This part holds the liquid in a 100 mm spectrophotometer cell and carries its windows and stoppers. Heights are from the beam axis.

- Two borosilicate 3.3 windows, 22.4 mm across, close the ends; their inner faces are 100 mm apart, within 0.2 mm. No cement may touch the sample.
- The outside lies in a V for 22 mm round cells. The beam is 15 mm wide.
- Two upright PTFE stoppers seal on 1:10 cones. Their sealing bands run from 14.3 mm high (5.17 mm diameter) to 15.8 mm (5.32 mm), including 0.04 mm of squeeze.
- Each stopper has a 6.4 mm collar from 21 mm up and an 8 mm head from 23.6 mm up.
- Each stopper loads its seat with 54 N and may be knocked sideways by 10 N at 26.6 mm.
- 3 mm pipettes enter from above; air and bubbles must escape.
- Leave 50 mm between the stoppers for fingers.
- Water and ethanol, 5 to 60 °C; 30 g at most; 2,000 a year.

The windows are borosilicate 3.3, so I use the same glass and can fuse them on without cement or mismatch strain. The necks are sealed to stock tube on a glass lathe and annealed. The seats are then ground, and the ends lapped and polished to 100 mm.

A 22 mm tube with a 1.5 mm wall gives the beam a 19 mm bore and weighs 21.5 g. The necks are 67 mm apart, with 58 mm between lips. One fills while the other vents, and 1 mm blends lead bubbles into the 5 mm ports.

Each seat tapers from 5.6 mm at 19 mm high to 5.0 mm at 13 mm, so it extends beyond both ends of the sealing band. The mouth flares above it to clear the collar. At least 1.22 mm of glass surrounds the seat. The stopper's 54 N presses at 2.2 MPa and causes about 5.9 MPa of hoop tension, under the 7 MPa allowed. Fillets of 2 mm ease the neck roots against knocks.

The model, in build123d:

```python
"""Body. The tube with both necks sealed on."""

from build123d import *

PATH = 100
TUBE_D = 22
TUBE_WALL = 1.5
BORE_D = TUBE_D - 2 * TUBE_WALL  # holds 28.4 ml
NECK_PITCH = 67
NECK_X = (-NECK_PITCH / 2, NECK_PITCH / 2)
NECK_TOP = 21
WAIST_D = 7.5
WAIST_Z = 13.5
FLARE_D = 8.5  # where the neck runs into its lip
LIP_D = 9
LIP_R = 0.8
LIP_Z = NECK_TOP - LIP_R
LIP_BLEND = 1.5
FOOT_R = 2
MOUTH_D = 6.8
MOUTH_DEPTH = 2
MOUTH_R = 0.3
TAPER = 1 / 10
SEAT_D = 5.6  # at its wide end
SEAT_LENGTH = 6
SEAT_TOP = NECK_TOP - MOUTH_DEPTH
SEAT_Z = SEAT_TOP - SEAT_LENGTH
PORT_D = SEAT_D - TAPER * SEAT_LENGTH
PORT_R = 1  # blend that lets bubbles into the neck


def neck_outline():
    """Half section of a neck's outside: waist, flare and beaded lip."""
    with BuildSketch() as outline:
        Polygon((0, 0), (WAIST_D / 2, 0), (WAIST_D / 2, WAIST_Z), (FLARE_D / 2, LIP_Z),
                (LIP_D / 2 - LIP_R, NECK_TOP), (0, NECK_TOP), align=None)
        with Locations((LIP_D / 2 - LIP_R, LIP_Z)):
            Circle(LIP_R)
        fillet(outline.vertices().sort_by_distance((FLARE_D / 2, LIP_Z - LIP_R))[0], LIP_BLEND)
    return outline.sketch


outline = neck_outline()
with BuildPart() as neck:
    with BuildSketch(Plane.XZ):
        add(outline)
    revolve(axis=Axis.Z)

with BuildPart() as body:
    # Tube and necks, blended at the seals
    with BuildSketch(Plane.YZ):
        Circle(TUBE_D / 2)
    extrude(amount=PATH / 2, both=True)
    with Locations([(x, 0) for x in NECK_X]):
        add(neck.part)
    fillet(body.edges(Select.NEW), FOOT_R)

    # Ports, seats and flared mouths
    for x in NECK_X:
        with BuildSketch(Plane.XZ.shift_origin((x, 0, 0))):
            Polygon((0, 0), (PORT_D / 2, 0), (PORT_D / 2, SEAT_Z), (SEAT_D / 2, SEAT_TOP),
                    (MOUTH_D / 2, NECK_TOP), (0, NECK_TOP), align=None)
        revolve(axis=Axis((x, 0, 0), (0, 0, 1)), mode=Mode.SUBTRACT)
    rims = body.edges().filter_by(GeomType.CIRCLE).group_by(Axis.Z)[-1]
    fillet(rims.group_by(SortBy.RADIUS)[0], MOUTH_R)

    # Bore, blended into the ports
    with BuildSketch(Plane.YZ):
        Circle(BORE_D / 2)
    extrude(amount=PATH / 2, both=True, mode=Mode.SUBTRACT)
    fillet(body.edges(Select.NEW).filter_by(GeomType.BSPLINE), PORT_R)

result = body.part
```
